A spray boom on a greenhouse gantry ends in a welded rectangular frame, and this is the frame's bottom member. Two upright posts meet it, 615 mm apart between centres; they are painted steel hollow section, 75 mm along the member, 50 mm across it and 2 mm thick, and open inside. A spray shield hangs from two pairs of hinge lugs welded underneath, 250 mm either side of the middle, with the hinge line 15 mm below the member. Each hinge pulls with up to 300 N. Water that gets into the frame has to leave here. Twenty are wanted each year.

Using the posts' own section, 75 x 50 x 2 in S235, lets the corners be mitred at 45 degrees. The walls then meet edge to edge, no open tube end needs a cap, and the frame stays hollow right round. The long side is 690 mm and faces down, which gives the lugs a full flat to stand on.

Strength is ample. The hinges sit about 58 mm from the post centres, so 300 N bends the sill by only some 17 N m. The closed section also takes the twist from hinges that hang below it.

Because the inside is continuous, water from the whole frame runs down to this piece. Two 6 mm holes in the bottom wall, 307.5 mm from the middle, lie directly under the posts. The sill is sawn and drilled, then painted with the boom.

The part in CadQuery (millimetres):

```python
"""Side sill. The frame's bottom rail, which drains the whole frame."""

import cadquery as cq

BOOM_H = 75
BOOM_W = 50
BOOM_WALL = 2
BOOM_R = 4
SIDE_L = 690
DRAIN = 6
SIDES = (-1, 1)


def mitred(length):
    """A length of the boom's tube with both ends cut at 45 degrees; its long side is +y."""
    long_z = length / 2
    short_z = long_z - BOOM_H
    bore = (
        cq.Workplane("XY")
        .box(BOOM_W - 2 * BOOM_WALL, BOOM_H - 2 * BOOM_WALL, length)
        .edges("|Z")
        .fillet(BOOM_R - BOOM_WALL)
    )
    return (
        cq.Workplane("YZ")
        .polyline(
            [
                (BOOM_H / 2, -long_z),
                (BOOM_H / 2, long_z),
                (-BOOM_H / 2, short_z),
                (-BOOM_H / 2, -short_z),
            ]
        )
        .close()
        .extrude(BOOM_W / 2, both=True)
        .edges("|Z")
        .fillet(BOOM_R)
        .cut(bore)
    )


drains = (
    cq.Workplane("XZ", origin=(0, BOOM_H / 2, 0))
    .pushPoints([(0, s * (SIDE_L - BOOM_H) / 2) for s in SIDES])
    .circle(DRAIN / 2)
    .extrude(BOOM_WALL)
)

result = mitred(SIDE_L).cut(drains)
```
